To lock a switch at OFF, a padlock with a 7 mm shackle must tie the handle's upright tab to something fixed on the box's top wall. At OFF, measured from the handle's pivot along the line square to that tab, the tab's far face is at 33 mm, and its 8.5 mm hole is centred on the line, 19.5 mm above the wall; beyond the tab the wall is flat and free out to 74 mm. A hand forcing the handle puts 12 Nm on the pivot, which reaches the shackle as about 380 N along the tab's face. The unit hangs indoors, and 2,000 brackets are needed a year.

The fixed half of the lock is an angle with one leg riveted to the wall and the other standing beside the tab. It is laser-cut from 2.5 mm S235, bent once and zinc plated.

The upright stands 2.25 mm behind the tab, so the handle swings past without rubbing and the shackle spans only a short gap. Its 8.5 mm hole lines up with the tab's, 19.5 mm above the wall, and gives a 7 mm shackle 1.5 mm of play.

The force runs along the upright's 15 mm width, its stiff direction. At the root it gives 380 × 17 / (2.5 × 15² / 6) = 69 MPa, well below yield.

The foot runs out to 64 mm from the pivot, with two 4 mm rivets in line at 47 and 58 mm. A single rivet would let the bracket turn under a sideways push. The upright is 28 mm high, and its top corners are rounded to 4 mm for the hand.

CAD program (OpenSCAD, mm):

```openscad
// Padlock bracket.

$fn = 96;

PLATE = 2.5;
RIVET_HOLE = 4.2;
SHACKLE = 8.5;
SHACKLE_Z = 19.5;
PADLOCK_RIVETS = [[-58, 0], [-47, 0]];

upright = -36.5;
left = -64;
height = 28;
width = 15;
corner = 4;
eps = 0.01;

function arc(centre, r, from, to, steps = 24) =
    [for (i = [0 : steps])
        let (a = from + (to - from) * i / steps)
        centre + r * [cos(a), sin(a)]];

// The section of a sheet bent up at the right, with the inner radius r.
module bent(t, r) {
    face = upright + t / 2;
    centre = [face - t - r, t + r];
    polygon(concat(
        [[left, 0]],
        arc(centre, r + t, -90, 0),
        [[face, height], [face - t, height]],
        arc(centre, r, 0, -90),
        [[left, t]]
    ));
}

// Stands a YZ profile across the upright, through its thickness.
module through_upright() {
    translate([upright - PLATE / 2 - eps, 0, 0])
        rotate([90, 0, 90])
            linear_extrude(PLATE + 2 * eps)
                children();
}

module top_corner() {
    translate([width / 2 - corner, height - corner])
        difference() {
            square(corner + eps);
            circle(corner);
        }
}

difference() {
    rotate([90, 0, 0])
        linear_extrude(width, center = true)
            bent(PLATE, PLATE);

    through_upright() {
        top_corner();
        mirror([1, 0]) top_corner();
        translate([0, SHACKLE_Z]) circle(d = SHACKLE);
    }

    for (p = PADLOCK_RIVETS)
        translate([p[0], p[1], -eps])
            cylinder(d = RIVET_HOLE, h = PLATE + 2 * eps);
}
```
